The upright carries the vertical guide of a palletizing robot's lift. Heights are from the floor, x from its centreline. It stands on a steel sole at 85 mm and is backed by two 12 mm steel ribs at x ±105, 700 mm high; these joints are permanent. On its front go two 780 mm rails at x ±135, starting at 100, with M6 screws every 60 mm from 130. Ball-screw supports take M8 screws at x ±35, heights 136, 155 and 785. A brake shelf is held from behind by two M8 screws at x ±16, height 810. M12 × 1 sensors sit at x −70, heights 192 and 722. The screw's axis is 34 mm in front. Its 81 mm pulley and belt, at 92 to 113, and its 87 mm brake, from 820 up, reach into the upright's plane. The arm tilts the carriage with 884 N m. We need 200 a year, for indoor use.

The rails need one flat face 780 mm long, and welding will warp it. I cut the upright from 20 mm S235 plate by laser and grind 0.4 mm off the rail face once sole and ribs are on. That leaves 19.6 mm, enough to tap the M6, M8 and M12 threads right through. So thin a cut leaves low spots on a face that is further out than that, so the welded upright must be straightened to within 0.3 mm over the whole rail face before it is ground.

The plate is 360 mm wide, which leaves 33.5 mm outside each rail. An arch 104 mm wide, up to height 122, clears pulley and belt. A notch 100 mm wide from 820 up clears the brake. Between them a 100 × 400 mm window takes out about 6 kg.

The weakest section runs through the window and two rail threads: 248 × 19.6 mm. Its modulus is 15,900 mm³, so 884 N m gives 56 MPa even without the ribs. They are there for stiffness.

The part in CadQuery (millimetres):

```python
"""Column upright. Carries the rails and the screw's supports on its ground face; the belt passes under its arch, and the brake stands in its notch.
x across, y is the height above the floor."""

import cadquery as cq

STROKE = 500
CLEAR = {3: 3.4, 4: 4.5, 5: 5.5, 6: 6.6, 8: 9, 10: 11, 12: 13.5}
FLOOR_Z = 65
GROUND = 0.4  # taken off the rail face after welding
RAIL_X = 135
RAIL_Z0 = 100
RAIL_L = 780
RAIL_PITCH = 60
RAIL_HOLES = [RAIL_PITCH * (k + 0.5) for k in range(RAIL_L // RAIL_PITCH)]
UPRIGHT_W = 360
UPRIGHT_T = 20 - GROUND
SOLE_T = 20
SOLE_Z = FLOOR_Z + SOLE_T
SUPPORT_PITCH = 70
FIXED_Z, FIXED_L, FLOATING_L, BUFFER_H = 128, 35, 26, 12
FIXED_HOLES, FLOATING_HOLES = (8, 27), (13,)
NUT_L = 85
NUT_FLANGE = 12
NUT_Z = FIXED_Z + FIXED_L + BUFFER_H
FLOATING_Z = NUT_Z + NUT_L + STROKE + BUFFER_H
SHELF_Z = FLOATING_Z + FLOATING_L + 2
SHELF_T = 20
SHELF_SCREWS = [(x, SHELF_Z + SHELF_T / 2) for x in (-16, 16)]
BRAKE_Z = SHELF_Z + SHELF_T
YOKE_H = 40
YOKE_Z = NUT_Z + NUT_FLANGE
SENSOR_X = -70
SENSORS_Z = (YOKE_Z + 5, YOKE_Z + STROKE + YOKE_H - 5)


def support_screws(z, heights):
    return [(s * SUPPORT_PITCH / 2, z + h) for s in (-1, 1) for h in heights]


t, half, top = UPRIGHT_T + GROUND, UPRIGHT_W / 2, RAIL_Z0 + RAIL_L
arch = FIXED_Z - 6

upright = (
    cq.Workplane("XY")
    .polyline([(-half, SOLE_Z), (-52, SOLE_Z), (-52, arch), (52, arch), (52, SOLE_Z), (half, SOLE_Z), (half, top),
               (50, top), (50, BRAKE_Z), (-50, BRAKE_Z), (-50, top), (-half, top)])
    .close()
    .extrude(t)
)
# outer top corners, arch and brake notch
upright = upright.edges("|Z").edges("<X or >X").edges(">Y").fillet(10)
upright = upright.edges("|Z").edges(cq.selectors.BoxSelector((-53, arch - 1, -1), (53, arch + 1, t + 1))).fillet(10)
upright = upright.edges("|Z").edges(cq.selectors.BoxSelector((-51, BRAKE_Z - 1, -1), (51, BRAKE_Z + 1, t + 1))).fillet(5)

window = cq.Workplane("XY").center(0, 460).rect(100, 400).extrude(t).edges("|Z").fillet(25)
upright = upright.cut(window)

holes = [
    ([(s * RAIL_X, RAIL_Z0 + z) for s in (-1, 1) for z in RAIL_HOLES], 6),
    (support_screws(FIXED_Z, FIXED_HOLES) + support_screws(FLOATING_Z, FLOATING_HOLES), 8),
    ([(SENSOR_X, z) for z in SENSORS_Z], 12),
    (SHELF_SCREWS, CLEAR[8]),
]
for places, d in holes:
    upright = upright.cut(cq.Workplane("XY").pushPoints(places).circle(d / 2).extrude(t))

ground_off = (
    cq.Workplane("XY")
    .box(UPRIGHT_W, top - (RAIL_Z0 - 1), GROUND, centered=(True, False, False))
    .translate((0, RAIL_Z0 - 1, UPRIGHT_T))
)
result = upright.cut(ground_off)
```
